This suction foot also steers the robot: a gearmotor above turns it on bare skin. Datum: foot axis at skin level, Z up, angles from +X, foot at one end of its turn.

- **Shaft:** 2 mm, tip at Z 5.8, with a flat 0.5 mm deep over its last 2.5 mm, facing +Y. Its 2.6 mm collar starts at Z 8.67; the 6 mm gearbox starts at Z 9.5.
- **Stops:** two rubber cushions, 1.5 mm across, centred at radius 4.1, Z 10.25. One face lies 0.9 mm clockwise of the 100° line, the other 0.9 mm anticlockwise of the 166° line. The foot turns 66° between them and may hit with 22 N mm.
- **Electrode:** a ring 10.4 × 9 × 0.5 mm, flush with the skin face, with a 0.15 mm wire that leaves through the hose.
- **Hose:** 1.6 mm bore, arriving at −120°, nearly level.

Suction is 30 kPa and must hold 1.5 N. Ten a year.

A 9 mm opening holds 0.03 × π × 9²/4 = 1.9 N, above the 1.5 N asked. The cup is a rigid dome with a 0.8 mm wall, and the skin is its seal. An 11.8 mm bead runs unbroken outside the electrode's seat, which leaves 0.1 mm for epoxy. A groove up the dome buries the wire as far as the 1 mm airway and its hose barb.

The neck is 3.4 mm across and stops below the shaft's collar. Its pocket follows the flat, with 0.15 mm of glue a side, and a vent at the floor lets surplus epoxy out away from the gearbox bearing.

The stop lug is 1.8 mm wide and rises behind the gearbox. It takes 22/4.1 = 5.4 N, about 7 MPa in bending where it rises from its arm, and the arm itself is twisted with about as much. The arm widens toward the neck, with an R0.5 corner under the lug.

Stereolithography forms the curved passages in one piece. Printing rim up keeps supports off the seal. The process alone doesn't make the rim safe on bare skin, as ordinary or half-cured resin can irritate and sensitise it: the foot is printed in a resin rated for skin contact, then washed, airway included, and post-cured as the resin's maker states. The program notes this at its head.

The part in CadQuery (millimetres):

```python
"""Left cup.

Its rim lies on bare skin: print it in a resin rated for skin contact, then wash it, airway included, and post-cure it
as the resin's maker states.
"""

import math
import cadquery as cq

GLUE_GAP = 0.1  # bond line of epoxy, a side
SHAFT_GAP = 0.15
LEAD_IN = 0.3
GEARMOTOR_Z = 9.5
SHAFT_D = 2
SHAFT_L = 3.7
SHAFT_FLAT = 0.5
CUP_BORE, CUP_WALL, DOME_Z = 9, 0.8, 0.3
BEAD_D, BEAD_H = 11.8, 1.1
RING_D = 10.4
RING_T = 0.5
GROOVE_W = 0.5
GROOVE_DEPTH = 0.2
GROOVE_BEND_R = 0.5
NECK_D, NECK_TOP, VENT_D = 3.4, 8.3, 0.8
LUG_TURN, STOP_LUG_W, STOP_R, STOP_GAP = 100, 1.8, 4.1, 0.3  # the steering lug behind the gearbox, from +X
STOP_ROOT_W, STOP_FILLET = 2.7, 0.5  # its arm where that leaves the neck, and the corner where the lug rises from it
BUFFER_D = 1.5
PORT_REACH, PORT_D = 5, 4
LEFT_PORT = (-120, 2, 3.9)
BARB_D, BARB_CREST, BARB_TIP, BARB_L, AIRWAY_D = 2.2, 2.4, 1.5, 2.8, 1
BARB_ROOT, BARB_FILLET, BARB_NECK = 2.5, 0.4, 1.4  # it thickens from its neck to a filleted root


def polar(radius, angle):
    return radius * math.cos(angle), radius * math.sin(angle)


def upright_plane(turn):
    """The XZ plane, turned about Z."""
    angle = math.radians(turn)
    return cq.Plane((0, 0, 0), xDir=(*polar(1, angle), 0), normal=(*polar(1, angle - math.pi / 2), 0))


def barb():
    """A hose barb along Z, for hose of 1/16 inch bore; its root runs out in a fillet."""
    foot = BARB_ROOT / 2 + BARB_FILLET
    section = (
        cq.Sketch()
        .polygon([(0, -0.1), (foot, -0.1), (foot, 0), (BARB_ROOT / 2, 0), (BARB_D / 2, BARB_NECK), (BARB_CREST / 2, BARB_NECK + 0.1),
                  (BARB_D / 2 - 0.05, BARB_L - LEAD_IN), (BARB_TIP / 2, BARB_L), (0, BARB_L), (0, -0.1)])
        .vertices(cq.selectors.NearestToPointSelector((BARB_ROOT / 2, 0, 0)))
        .fillet(BARB_FILLET)
        .reset()
    )
    return cq.Workplane("XZ").placeSketch(section).revolve(360, (0, 0, 0), (0, 1, 0))


def port_plane(turn, rise, height):
    """Z runs along a cup's port, from the cup's axis outward."""
    flat, up = polar(1, math.radians(rise))
    return cq.Plane((0, 0, height), normal=(*polar(flat, math.radians(turn)), up))


def groove_bend(outlet):
    """Where the electrode's wire turns from its groove into the airway: the bend's centre in the port's upright plane, and its elevation in the dome."""
    _, rise, height = outlet
    reach = (CUP_BORE + GROOVE_DEPTH) / 2 + GROOVE_BEND_R
    below_port = AIRWAY_D / 2 - GROOVE_DEPTH + GROOVE_BEND_R
    elevation = rise + math.degrees(math.asin(((height - DOME_Z) * math.cos(math.radians(rise)) - below_port) / reach))
    return cq.Vector(0, DOME_Z) + cq.Vector(polar(reach, math.radians(elevation))), elevation


def wire_groove(outlet):
    """From the electrode's seat up the inside of the dome, and round into the airway. The wire is buried in it with epoxy."""
    (turn, rise, height), (bend, elevation) = outlet, groove_bend(outlet)
    centre = cq.Vector(0, DOME_Z)
    groove_r, bend_r = CUP_BORE / 2 + GROOVE_DEPTH, GROOVE_BEND_R - GROOVE_DEPTH / 2
    bend_start, bend_end = elevation + 180, rise + 90

    def around(point, radius, angle):
        return point + cq.Vector(polar(radius, math.radians(angle)))

    airway = around(bend, GROOVE_BEND_R, bend_end)
    return (
        cq.Workplane(upright_plane(turn))
        .moveTo(0, DOME_Z)
        .lineTo(groove_r, DOME_Z)
        .threePointArc(around(centre, groove_r, elevation / 2), around(centre, groove_r, elevation))
        .threePointArc(around(bend, bend_r, (bend_start + bend_end) / 2), around(bend, bend_r, bend_end))
        .lineTo(airway.x, airway.y)
        .lineTo(0, height)
        .close()
        .extrude(GROOVE_W / 2, both=True)
    )


def bell(outlet, stem):
    """A cup with its stem: dome, seat of the electrode, and the port. Its beaded rim is the seal, unbroken all round."""
    tail, port, groove, seat_r = barb(), port_plane(*outlet), wire_groove(outlet), RING_D / 2 + GLUE_GAP
    dome = cq.Workplane("XY", origin=(0, 0, DOME_Z))
    bead = cq.Workplane("XY").circle(BEAD_D / 2).extrude(BEAD_H).edges(">Z").fillet(0.55).edges("<Z").fillet(0.3)
    boss = (
        cq.Workplane(port)
        .workplane(offset=NECK_D / 2 - 0.4)
        .circle(PORT_D / 2)
        .extrude(PORT_REACH - NECK_D / 2 + 0.4)
    )
    return (
        dome.sphere(CUP_BORE / 2 + CUP_WALL, angle1=0)
        .union(bead)
        .union(stem)
        .union(boss)
        .union(tail.val().moved(port.location * cq.Location((0, 0, PORT_REACH))))
        .cut(cq.Workplane("XY", origin=(0, 0, DOME_Z)).sphere(CUP_BORE / 2))
        .cut(cq.Workplane("XY").circle(seat_r).extrude(RING_T + GLUE_GAP))  # the electrode's seat
        .cut(cq.Workplane(obj=cq.Solid.makeCone(seat_r + GLUE_GAP, seat_r, LEAD_IN)))
        .cut(cq.Workplane(port).circle(AIRWAY_D / 2).extrude(PORT_REACH + BARB_L))
        .cut(groove)
    )


def shaft_pocket():
    """For the gearmotor's 2 mm shaft with its flat, from the neck's top down along Z."""
    depth, flat = NECK_TOP - GEARMOTOR_Z + SHAFT_L, SHAFT_D / 2 - SHAFT_FLAT
    sections = []
    for z, gap in ((0, SHAFT_GAP + LEAD_IN / 2), (LEAD_IN, SHAFT_GAP), (depth, SHAFT_GAP)):
        radius, y = SHAFT_D / 2 + gap, flat + gap
        x = math.sqrt(radius**2 - y**2)
        sections.append(
            cq.Workplane("XY", origin=(0, 0, z)).moveTo(x, y).threePointArc((0, -radius), (-x, y)).close().val()
        )
    return cq.Solid.makeLoft(sections, True)


room, floor = shaft_pocket(), GEARMOTOR_Z - SHAFT_L
inner, outer, under, top = STOP_R - BUFFER_D / 2, STOP_R + BUFFER_D / 2, GEARMOTOR_Z - STOP_GAP, GEARMOTOR_Z + BUFFER_D - GLUE_GAP

# the lug reaches up behind the gearbox, between the two rubber cushions
lug = (
    cq.Sketch()
    .polygon([(SHAFT_D / 2, floor - 1), (outer, NECK_TOP), (outer, top), (inner, top), (inner, under),
              (NECK_D / 2, NECK_TOP), (SHAFT_D / 2, NECK_TOP), (SHAFT_D / 2, floor - 1)])
    .vertices(cq.selectors.NearestToPointSelector((inner, under, 0)))
    .fillet(STOP_FILLET)
    .reset()
)

# its arm widens toward the neck, and runs into it without a step
flank = [(SHAFT_D / 2, STOP_ROOT_W / 2), (inner, STOP_LUG_W / 2), (outer, STOP_LUG_W / 2)]
arm = (
    cq.Workplane(cq.Plane((0, 0, 0), xDir=(*polar(1, math.radians(LUG_TURN)), 0), normal=(0, 0, 1)))
    .polyline([(x, -y) for x, y in flank] + flank[::-1])
    .close()
    .extrude(top)
)

# surplus epoxy leaves here, not toward the bearing
vent = cq.Workplane(port_plane(LUG_TURN + 90, 0, floor + VENT_D / 2 + GLUE_GAP)).circle(VENT_D / 2).extrude(NECK_D)

neck = (
    cq.Workplane(upright_plane(LUG_TURN))
    .placeSketch(lug)
    .extrude(STOP_ROOT_W / 2, both=True)
    .intersect(arm)
    .union(cq.Workplane("XY", origin=(0, 0, NECK_TOP)).circle(NECK_D / 2).extrude(CUP_BORE / 2 - NECK_TOP))
    .cut(cq.Workplane(obj=room.moved(cq.Plane((0, 0, NECK_TOP), (-1, 0, 0), (0, 0, -1)).location)))
    .cut(vent)
)

result = bell(LEFT_PORT, neck)
```
